Hang a driven front wheel under a steering kingpin on a robot mower, in wet grass, 4,000 times a year. Take the point where kingpin and wheel axes cross; z points out along the wheel's axis. The kingpin ends in a 37 mm flange, 78 mm up, with a 16 mm spigot 2 mm long, a 12 mm bore and four M3 screws on a 29 mm circle. The tyre is 112 mm across; the wheel spans z -30 to 32 and is hollow from the inner side, 79 mm clear. A gearmotor, 41 mm across and 47 long, goes inside it with its face at z 5, a 22 mm pilot and four M3 screws on a 32 mm circle. Its 4 mm cable must reach the kingpin's bore without showing. A flat plate closes the back. At the ground the wheel takes 40 N up and 40 N sideways.

The part must reach round the tyre, hold a motor and hide a cable, so it is a hollow casting: A380 with 2.5 mm walls, painted against wet grass.

A 48 mm barrel reaches into the wheel and carries the motor on its end. Behind the wheel it opens into a tray, 54 mm wide and 17 mm deep, which stands 3 mm off the rim and rises to the kingpin's height. From there a box leads back over the tyre, 4 mm clear of it, to a pad under the kingpin. All three are one hollow, open at the back, so motor and cable go in from there.

The side force levers on the pad with 40 x 134 = 5.4 N m. The pad is 32 mm square. Its socket only locates the spigot, with 0.1 mm of play a side, so friction holds the side force: four M3 screws at 1 kN each clamp with 4 kN, which at a friction of 0.1 holds 400 N, ten times the need. That leaves the screws mostly tension.

A slide forms the pad's socket. The M3 threads for kingpin and back plate are tapped in a jig, the latter in lands along the tray's sides.

The part in CadQuery (millimetres):

```python
"""Carrier."""

import math
import cadquery as cq

THIN = 2.5  # the casting's wall
DRAFT = math.tan(math.radians(1.5))
FRONT_R = 56  # front tyre's radius


def polar(r, angle, about=(0, 0)):
    return about[0] + r * math.cos(math.radians(angle)), about[1] + r * math.sin(math.radians(angle))


def oblong(x0, x1, y0, y1, r=0):
    return [(x0, y0, r), (x1, y0, r), (x1, y1, r), (x0, y1, r)]


def outline(corners, z=0, inset=0):
    """A closed wire through corners (x, y, radius), moved inward by inset."""
    spots = [cq.Vector(x, y, z) for x, y, _ in corners]
    hand = math.copysign(1, sum(a.cross(b).z for a, b in zip(spots, spots[1:] + spots[:1])))
    runs = []
    for k, (_, _, radius) in enumerate(corners):
        into = (spots[k] - spots[k - 1]).normalized()
        out = (spots[(k + 1) % len(spots)] - spots[k]).normalized()
        turn = math.atan2(into.cross(out).z, into.dot(out))
        left = cq.Vector(-into.y - out.y, into.x + out.x, 0).normalized()
        tip = spots[k] + left * (hand * inset / math.cos(turn / 2))
        if radius:
            r = max(radius - inset * hand * math.copysign(1, turn), 0.3)
            leg = r * abs(math.tan(turn / 2))
            runs.append((tip - into * leg, tip + left * math.copysign(r / math.cos(turn / 2) - r, turn), tip + out * leg))
        else:
            runs.append((tip,))
    edges = []
    for run, after in zip(runs, runs[1:] + runs[:1]):
        if len(run) == 3:
            edges.append(cq.Edge.makeThreePointArc(*run))
        edges.append(cq.Edge.makeLine(run[-1], after[0]))
    return cq.Wire.assembleEdges(edges)


def drafted(plan, root, tip, slope=DRAFT, inset=0):
    """A plan at the height root, which narrows toward the height tip."""
    levels = sorted([(root, inset), (tip, inset + slope * abs(tip - root))])
    return cq.Workplane(obj=cq.Solid.makeLoft([outline(plan, z, i) for z, i in levels], True))


def post(d, tip, root, slope, at=(0, 0)):
    """A boss or a core pin: d across at the height tip, and wider toward its root."""
    height = abs(root - tip)
    return cq.Workplane(
        obj=cq.Solid.makeCone(
            d / 2, d / 2 + slope * height, height, cq.Vector(*at, tip), cq.Vector(0, 0, math.copysign(1, root - tip))
        )
    )


KING_FOOT = 134
KING_SCREWS = [polar(14.5, a) for a in (45, 135, 225, 315)]
KING_SPIGOT = 16
CARRIER_BACK, CARRIER_FACE, HUB_MOTOR_Z = -50, -33, 5
CARRIER_PAD = KING_FOOT - FRONT_R
CARRIER_PLAN = [(-27, -27, 9), (27, -27, 9), (27, 50, 30), (21, CARRIER_PAD - 0.6, 4), (-21, CARRIER_PAD - 0.6, 4), (-27, 50, 30)]
CARRIER_SCREWS = [(-20.5, -20.5), (20.5, -20.5), (-20.5, 44), (20.5, 44)]
HUB_MOTOR_SCREWS = [polar(16, a) for a in (45, 135, 225, 315)]
KING_ON_CARRIER = cq.Plane(origin=(0, CARRIER_PAD, 0), xDir=(1, 0, 0), normal=(0, 1, 0))


def carrier_form(t=0):
    tray = drafted(CARRIER_PLAN, CARRIER_BACK - t, CARRIER_FACE - t, 0.02, t)
    box = drafted(oblong(-19.5, 19.5, 60, CARRIER_PAD - 1 - 0.7 * t, 3), CARRIER_BACK + 4, 20 - t, 0.012, t)  # under the kingpin
    return tray.union(post(48 - 2 * t, HUB_MOTOR_Z + THIN - t, CARRIER_FACE - 5, 0.02)).union(box)


def king_socket():
    """The pilot of the kingpin's spigot, with its lead-in."""
    return (
        cq.Workplane("XY", origin=(0, CARRIER_PAD, 0))
        .polyline([(0, -7), (KING_SPIGOT / 2, -7), (KING_SPIGOT / 2 + 0.13, -0.6), (KING_SPIGOT / 2 + 0.7, 0), (0, 0)])
        .close()
        .revolve(360, (0, 0, 0), (0, 1, 0))
    )


def carrier_screw_hole():
    """A drilled hole with its point, opened to 3 at the mouth."""
    return (
        cq.Workplane("XZ")
        .polyline([
            (0, CARRIER_BACK),
            (1.5, CARRIER_BACK),
            (1.5, CARRIER_BACK + 8),
            (1.25, CARRIER_BACK + 8),
            (1.25, CARRIER_BACK + 11),
            (0, CARRIER_BACK + 11 + 0.3 * 2.5),
        ])
        .close()
        .revolve(360, (0, 0, 0), (0, 1, 0))
    )


machined = True

king_pad = drafted(oblong(-16, 16, -16, 16, 5), -3, 0).rotate((0, 0, 0), (1, 0, 0), -90).translate((0, CARRIER_PAD, 0))
carrier = carrier_form().union(king_pad).cut(carrier_form(THIN))

for x, y in CARRIER_SCREWS:
    land = oblong(math.copysign(17.5, x), math.copysign(32, x), y + 3, y - 3 if y > 0 else -32, 2.5)
    carrier = carrier.union(drafted(land, CARRIER_BACK, CARRIER_FACE - 1, -0.03).intersect(carrier_form(1)))

carrier = carrier.cut(post(22.1, HUB_MOTOR_Z, 9, 0.04))
for s in HUB_MOTOR_SCREWS:
    carrier = carrier.cut(post(3.4, HUB_MOTOR_Z, 9, 0.04, s))
carrier = carrier.cut(king_socket())

if machined:
    carrier = carrier.cut(cq.Workplane(KING_ON_CARRIER).pushPoints(KING_SCREWS).circle(1.5).extrude(-7))
    for x, y in CARRIER_SCREWS:
        carrier = carrier.cut(carrier_screw_hole().translate((x, y, 0)))

result = carrier
```
